Pumps and controls of a lifting cart sit on this shelf, open from above. Datum: the shelf's centre; x sideways, y rearward.

- It rests on ledges at both side walls (x = ±409), each 40 mm wide, with M6 threads at (±387, ±60).
- Batteries begin at y = 134; cables run down ahead of y = −130.
- On top, M6: motor controller at (−208, ±88), vacuum pumps at (−65, ±92) and (35, ±92).
- On top, M4: relay box at x = 116, 215 and 314, y = ±59.
- Underneath, M6: charger at (−300, 0) and (−116, 0).
- An oil filler with a 40 mm cap stands up through it at (−335, −55).
- The units weigh about 8 kg; those on top must come off from above, without a spanner below.
- 200 a year; dust and vibration.

The ledges leave a free span of 738 mm. A flat 3 mm sheet would sag about 3.5 mm under 8 kg. With both long edges folded down 28 mm, the section is nearly 60 times stiffer and the sag falls below 0.1 mm. So the shelf is one S235 blank, 3 mm thick, laser-cut and bent twice. It measures 810 × 250 mm, just inside the batteries and the cables.

Three millimetres is too thin for threads that are undone in service. The blank therefore has 8.7 mm holes for eight M6 clinch nuts and 5.4 mm holes for six M4 ones. The nuts stay captive, so each unit on top is released from above.

The filler passes through a 48 mm hole, 4 mm clear all round, and the shelf can be lifted off over the cap. Four 6.6 mm holes take the ledge screws. The shelf is powder coated.

The model, in CadQuery:

```python
"""Unit shelf. Here x runs rearward (the brief's y), y up from the top face, and z sideways (the brief's x)."""

import cadquery as cq

SIDES = (-1, 1)
PACK_Y = 500
SHELF_Y = 555
SHELF_T = 3
SHELF_HALF = 405
SHELF_SCREW = (387, 60)
SHELF_DEPTH, SHELF_LIP = 250, 28
FILLER_X = -335
FILLER_CAP = (40, 20)
CONTROLLER_X = -208
PUMP_X = (-65, 35)
BOARD_X = 215
UNIT_EAR = 92
CONTROLLER_EAR = 88
CLINCH = {4: (5.4, 7.9, 2), 6: (8.7, 11, 4)}
BOARD_HOLES = [(x, y) for x in (-99, 0, 99) for y in (-59, 59)]
SHELF_NUTS = [(x, s * ear) for x, ear in ((CONTROLLER_X, CONTROLLER_EAR), *((x, UNIT_EAR) for x in PUMP_X)) for s in SIDES]
CHARGER_NUTS, BOX_NUTS = [(CONTROLLER_X + s * UNIT_EAR, 0) for s in SIDES], [(BOARD_X + x, y) for x, y in BOARD_HOLES]

# A strip bent down along both long sides, with inside radius SHELF_T
shelf = (
    cq.Workplane("ZX")
    .rect(2 * SHELF_HALF, SHELF_DEPTH)
    .extrude(-SHELF_LIP)
    .edges("|Z and >Y")
    .fillet(2 * SHELF_T)
    .faces("<Y or <Z or >Z")
    .shell(-SHELF_T)
)

# Holes down through the sheet, placed in the brief's x and y
result = (
    shelf
    .rarray(2 * SHELF_SCREW[0], 2 * SHELF_SCREW[1], 2, 2)
    .hole(6.6, SHELF_T)
    .pushPoints(SHELF_NUTS + CHARGER_NUTS)
    .hole(CLINCH[6][0], SHELF_T)
    .pushPoints(BOX_NUTS)
    .hole(CLINCH[4][0], SHELF_T)
    .pushPoints([(FILLER_X, PACK_Y - SHELF_Y)])
    .hole(FILLER_CAP[0] + 8, SHELF_T)
)
```
